Each steering fin of a submarine turns on a stock, driven through a strain wave reducer in oil. This part houses reducer and stock bearings; eight a year. Distances run outward along the stock from the reducer ring's seat.
- Reducer: ring 110 mm, twelve M5 on 100 mm; its 81 mm cup reaches 24 mm outward.
- Bearings 40 x 68 x 21 at 40 to 61 and 70 to 91 mm, with a spacer between their outer rings, then two seals 38 x 52 x 7.
- Motor housing: 120 mm pilot, face 16 mm inward, six M5 on 132 mm.
- Mounting plate: 74 mm from the stock's axis; M8 screws 20 mm to each side at 22 and 48 mm, 12 mm dowels at 8 and 62 mm.
- Hull skin: 131 mm outward at the axis, closing in 31 mm per 100 mm aft.
- Fin load: 4.2 kN sideways, 277 mm outward.
- Oil 0.5 bar above the sea; sandy water.

Alignment matters most: the reducer's cup tolerates little run-out. So the case is turned from 6061-T6, with the ring's seat, the motor pilot and the bearing bore cut in one chucking. The fin puts 4.2 x 226 / 30 = 32 kN on the outer bearing, or 22 MPa on its seat. The bore is 0.03 mm under the bearings' 68 mm; they go in with the case warmed. A shoulder and a circlip groove hold them.

A rib parts the two seals, and two 3 mm holes open the room between them to the sea. The inner seal then bears only the oil's 0.5 bar, and the outer one keeps sand off.

The 160 mm body has two flats, 148 mm apart. One bolts to the plate, where the dowels take the fin's moment, about 21 kN on the worse one. The other has two M10 oil ports. Outward the body tapers to a 66 mm nose, to clear the skin.

The model, in FreeCAD:

```python
"""Gear case. The inner seal holds the oil's 0.5 bar over the sea; the outer one keeps sand off it.

z runs inward along the stock from the reducer ring's seat, so the brief's outward distances are negative here. The mounting plate lies at y = -74.
"""

import math
import FreeCAD as App
import Part
from FreeCAD import Vector

CASE_D, CASE_FLAT, CASE_SCREWS = 160, 74, [(x, z) for x in (-20, 20) for z in (-22, -48)]
CASE_DOWELS = [(0, -8), (0, -62)]  # they take the fin's moment
SPLINE_D = 110
SPLINE_CIRCLE = 100
SPLINE_SCREWS = 12
CUP_ROOM = 86
CUP_ROOM_Z = -27
STOCK_BEARING, STOCK_BEARING_Z = (40, 68, 21), (-61, -91)
STOCK_SEAT_GRIP = 0.03
STOCK_SEAL, STOCK_SEAL_Z, CASE_END = (38, 52, 7), (-110, -105), -117  # the seals' heels; the room between them is open to the sea
STOCK_VENT_D, CASE_NOSE_R = 3, 33
CASE_FACE, CASE_PILOT, CASE_CIRCLE, CASE_BOLTS = 16, 120, 132, 6
OIL_PORT_Z = -10
FILL_PORT_Z = -32
THREAD = {3: (0.5, 3.4, 5.5), 4: (0.7, 4.5, 7), 5: (0.8, 5.5, 8.5), 6: (1, 6.6, 10), 8: (1.25, 9, 13), 10: (1.5, 11, 16), 12: (1.75, 13.5, 18), 16: (2, 17.5, 24), 24: (3, 26, 36)}


def ahead(y, x=0, z=0):
    """A place with its own z toward the mounting plate and its own y inward along the stock."""
    return App.Placement(Vector(x, y, z), App.Rotation(Vector(1, 0, 0), 90))


def astern(y, x=0, z=0):
    """The same with z away from the plate."""
    return ahead(y, x, z) * App.Placement(Vector(0, 0, 0), App.Rotation(Vector(0, 1, 0), 180))


def polar(r, angle):
    return r * math.sin(math.radians(angle)), r * math.cos(math.radians(angle))


def rim(r, angle, z):
    """A place on a round side with its own z pointing away from the axis."""
    turn = App.Placement(Vector(0, 0, 0), App.Rotation(Vector(0, 0, 1), -angle))
    return turn * App.Placement(Vector(0, r, z), App.Rotation(Vector(1, 0, 0), -90))


def circle(d, count, start=0):
    return [polar(d / 2, start + 360 * k / count) for k in range(count)]


def tops(points, z):
    return [App.Placement(Vector(x, y, z), App.Rotation()) for x, y in points]


def eased(points, size=0.5):
    """A closed (r, z) profile, counter-clockwise, with its outside corners chamfered; a third number sets a corner's own chamfer."""
    out = []
    for before, (r, z, *own), after in zip([points[-1], *points], points, [*points[1:], points[0]]):
        a, b = [Vector(p[0] - r, p[1] - z, 0).normalize() for p in (before, after)]
        c = own[0] if own else size
        sharp = r > 0 and c > 0 and b.cross(a).z > 0.99
        out += [(r + way.x * c, z + way.y * c) for way in (a, b)] if sharp else [(r, z)]
    return out


def revolved(profile, angle):
    """A closed (r, z) profile turned about z, with its seam at the given angle from y."""
    points = [Vector(*polar(r, angle), z) for r, z in profile]
    face = Part.Face(Part.makePolygon([*points, points[0]]))
    return face.revolve(Vector(0, 0, 0), Vector(0, 0, 1), 360)


def cutter(*wall):
    """A hole's room, from the (radius, z) points of its wall; its mouth is on z = 0."""
    return revolved([(0, 1), *wall], 40)


def drilled(d, depth):
    """A blind hole that ends in the drill's point."""
    return cutter((d / 2, 1), (d / 2, -depth), (0, -depth - 0.3 * d))


def tapped(m, depth):
    """A blind thread, drilled three pitches deeper."""
    core, end = (m - THREAD[m][0]) / 2, depth + 3 * THREAD[m][0]
    return cutter((m / 2, 1), (m / 2, -depth), (core, -depth), (core, -end), (0, -end - 0.6 * core))


def through(d, depth):
    return cutter((d / 2, 1), (d / 2, -depth - 1), (0, -depth - 1))


def port(m, thread, depth):
    """A thread for a fitting, with its core hole right through."""
    core = (m - THREAD[m][0]) / 2
    return cutter((m / 2, 1), (m / 2, -thread), (core, -thread), (core, -depth - 1), (0, -depth - 1))


def holes(shape, tool, places):
    return shape.cut([tool.transformed(place.toMatrix()) for place in places])


def groove(r, depth, first, last):
    """Profile points of a groove that the outline passes from first to last; a negative depth goes into a bore's wall."""
    return [(r, first, 0), (r - depth, first), (r - depth, last), (r, last, 0)]


CASE_PORTS = [astern(CASE_FLAT, 0, z) for z in (OIL_PORT_Z, FILL_PORT_Z)]
CASE_BOLT_PLACES = circle(CASE_CIRCLE, CASE_BOLTS, 30)

seat, seal, inner = (STOCK_BEARING[1] - STOCK_SEAT_GRIP) / 2, STOCK_SEAL[1] / 2, STOCK_BEARING_Z[0] + STOCK_BEARING[2]
(sea, oil), outer = STOCK_SEAL_Z, STOCK_BEARING_Z[1]
outside = [(seal, CASE_END, 1), (CASE_NOSE_R, CASE_END, 1), (CASE_NOSE_R, -103), (48, -97), (CASE_D / 2, -72), (CASE_D / 2, CASE_FACE, 1)]
inside = [(CASE_PILOT / 2, CASE_FACE, 1), (CASE_PILOT / 2, 4), (SPLINE_D / 2, 4), (SPLINE_D / 2, 0), (CUP_ROOM / 2, 0), (CUP_ROOM / 2, CUP_ROOM_Z), (seat, CUP_ROOM_Z, 1),
          *groove(seat, -1.5 - STOCK_SEAT_GRIP / 2, inner + 2.65, inner), (seat, outer), (seat - 3, outer), (seat - 3, outer - 5), (seal, outer - 5, 1), (seal, oil), (seal - 3, oil), (seal - 3, sea), (seal, sea)]

case = revolved(eased(outside + inside), 15)  # the rim's seam goes with the flat
case = case.cut([Part.makeBox(CASE_D, 20, 200, Vector(-CASE_D / 2, y, -100)) for y in (-CASE_FLAT - 20, CASE_FLAT)])
case = holes(case, through(STOCK_VENT_D, CASE_NOSE_R - seal + 3), [rim(CASE_NOSE_R, a, (sea + oil) / 2) for a in (90, -90)])
case = holes(case, drilled(12, 18), [ahead(-CASE_FLAT, x, z) for x, z in CASE_DOWELS])
case = holes(case, tapped(5, 12), tops(circle(SPLINE_CIRCLE, SPLINE_SCREWS, 15), 0))
case = holes(case, tapped(5, 18), tops(CASE_BOLT_PLACES, CASE_FACE))
case = holes(case, tapped(8, 18), [ahead(-CASE_FLAT, x, z) for x, z in CASE_SCREWS])
case = holes(case, port(10, 12, CASE_FLAT - seat + 2), CASE_PORTS)

result = case
Part.show(result)
```
